The pallet rests on this plate, which tops the round pedestal of a lifting robot.

- Datum: the pedestal's top flange, z = 0. It is 470 mm across, 336 mm inside, with twelve M8 threads on a 420 mm circle.
- Pallet: 1200 x 1000 mm, 1000 kg. At worst it bears on two runners, 100 mm wide, along the ends of its 1000 mm length.
- The plate passes between ledges 900 mm apart. With a glued 3 mm rubber mat, its surface may lie at most 28 mm above the datum.
- A camera looks up through the middle and needs 200 mm clear. A clear pane, 220 mm across and 3 mm thick, closes this view and must be easy to wipe.
- The plate rides on the lift, so its mass counts.
- 300 a year.

The end runners lie far outside the flange, so the plate is a cantilever all round. It measures 750 x 940 mm: 75 mm clear of each ledge, and long enough to catch both runners.

It is routed from 15 mm 6061-T6 plate. Steel of that thickness would weigh nearly three times as much, and no mould is needed at 300 a year.

Bending peaks at the flange's rim, so the plate stays solid over an oval of 580 x 740 mm. With 4.9 kN acting 200 mm outside the rim, the 490 mm of solid width there averages 53 MPa. The round rim concentrates this to an estimated 100 MPa, still to be tested. Outside the oval, pockets 10 mm deep leave a 5 mm skin, ribs 30 mm wide and a 25 mm border, which narrows to 19 mm at the corners.

The M8 screws are countersunk, so nothing stands up under a pallet. A seat 3.5 mm deep round the 200 mm hole holds the pane and its glue flush.

CAD program (CadQuery, mm):

```python
"""Load plate."""

import math
import cadquery as cq


def sind(a):
    return math.sin(math.radians(a))


def cosd(a):
    return math.cos(math.radians(a))


def ring(r, count, start=0):
    return [(r * cosd(start + k * 360 / count), r * sind(start + k * 360 / count)) for k in range(count)]


CLEAR = {3: 3.4, 4: 4.5, 5: 5.5, 6: 6.6, 8: 9, 10: 11}  # ISO 273, medium
SINK = 2.24  # head of an ISO 10642 screw, in diameters
TOP_SIGHT_D = 200
PANE_D = 220
PANE_SEAT = 3.5
DRUM_BOLTS = ring(210, 12)
PLATE_W = 750
PLATE_L = 940
PLATE_R = 100
PLATE_T = 15
POCKET_DEEP, POCKET_R, RIB_W, PLATE_RIM = 10, 60, 30, 25
PLATE_HUB_W, PLATE_HUB_L = 580, 740  # solid well past the flange: 100 MPa with the tonne on two runners at its ends


def on_rib(edge):
    c = edge.Center()
    return any(abs(abs(c.y * cosd(a) - c.x * sind(a)) - RIB_W / 2) < 0.01 for a in range(0, 180, 30))


def plate_pockets():
    pockets = (
        cq.Workplane("XY")
        .rect(PLATE_W - 2 * PLATE_RIM, PLATE_L - 2 * PLATE_RIM)
        .extrude(POCKET_DEEP)
        .edges("|Z")
        .fillet(POCKET_R)
    )
    pockets = pockets.cut(cq.Workplane("XY").slot2D(PLATE_HUB_L, PLATE_HUB_W, 90).extrude(POCKET_DEEP))
    rib = cq.Workplane("XY").rect(2 * PLATE_L, RIB_W).extrude(POCKET_DEEP)
    for a in range(0, 180, 30):
        pockets = pockets.cut(rib.rotate((0, 0, 0), (0, 0, 1), a))
    return pockets.edges("|Z").filter(on_rib).fillet(15)


plate = (
    cq.Workplane("XY")
    .rect(PLATE_W, PLATE_L)
    .extrude(PLATE_T)
    .edges("|Z")
    .fillet(PLATE_R)
    .cut(plate_pockets())
    .faces(">Z")
    .workplane(origin=(0, 0, 0))
    .tag("top")
    .hole(TOP_SIGHT_D)  # for the upward camera
    .workplaneFromTagged("top")
    .pushPoints(DRUM_BOLTS)
    .cskHole(CLEAR[8], SINK * 8, 90)
    .workplaneFromTagged("top")
    .circle((PANE_D + 1) / 2)
    .cutBlind(-PANE_SEAT)
)

result = plate
```
